A pawl lets a clockwork's arbor be wound one way and makes it drive a wheel the other way. Sizes are from the arbor's axis.

- The ratchet on the arbor has 16 teeth with radial driving faces, 15 mm across the roots and 18 across the tips, and is 1.5 mm thick.
- The pawl swings on a 3 mm pin fixed in the wheel, 13.4 mm from the axis and 47 degrees behind the tooth face it catches. It has 1.8 mm between the wheel and the pin's head.
- A 0.5 mm wire spring presses its outer side toward the ratchet.
- Torque held: 0.62 N m, without slipping out.
- Each winding drags it over 96 teeth; 6,000 windings.
- 1,500 a year.

Slipping out under load is the failure to design against. The pawl's flat end lies 0.15 mm short of the tooth's radial face. As the arbor turns back to close that gap, the face comes about 1 degree askew, and the tooth's tip bears first, at a radius of 9 mm. The pin lies 9.1 mm out, measured along that tooth's face. The push therefore passes only about 0.1 mm on the arbor's side of the pin, too little to draw the pawl in against friction. Friction also keeps it from slipping out: were the push 0.2 mm on the wrong side of the pin, 9.65 mm away, it would lean 1.2 degrees, and oiled steel at a friction of 0.1 holds to 5.7. The wire spring has to bring the pawl right down before the load comes on.

The end face covers 1.4 mm of the 1.5 mm tooth depth. At 0.62 N m it carries about 69 N, a mean of 33 MPa over its 1.5 mm thickness; at first the tooth's tip bears nearly on a line, and beds in. Half a million passes over the teeth call for a hard edge, so I cut it by laser from hardened spring strip, the same thickness as the ratchet, and tumble it.

A ring of 6.4 mm round a 3.2 mm hole forms the pivot. The outer side is straight, which gives the wire a plain edge to bear on.

CAD program (FreeCAD, mm):

```python
"""Click."""

import math
import FreeCAD as App
import Part
from FreeCAD import Vector


def polar(radius, degrees, centre=(0, 0)):
    return Vector(centre[0] + radius * math.cos(math.radians(degrees)), centre[1] + radius * math.sin(math.radians(degrees)), 0)


CLICK_AT = polar(13.4, -47)
CLICK_PIN = 3
CLICK_T = 1.5
RATCHET_ROOT = 15
CLICK = [(RATCHET_ROOT / 2 + 0.1, -0.15), (8.7, -3.2), (8.2, -6), (7.4, -8), (11, -9.9), (11, -0.15)]

points = [Vector(x, y, 0) for x, y in CLICK]
arm = Part.Face(Part.makePolygon(points + points[:1])).extrude(Vector(0, 0, CLICK_T))

# The boss is turned so that its seam lies inside the arm
boss = Part.makeCylinder(3.2, CLICK_T, CLICK_AT).rotated(CLICK_AT, Vector(0, 0, 1), 90)
pin_hole = Part.makeCylinder(CLICK_PIN / 2 + 0.1, CLICK_T + 2, CLICK_AT - Vector(0, 0, 1))

result = arm.fuse(boss).removeSplitter().cut(pin_hole)
Part.show(result)
```
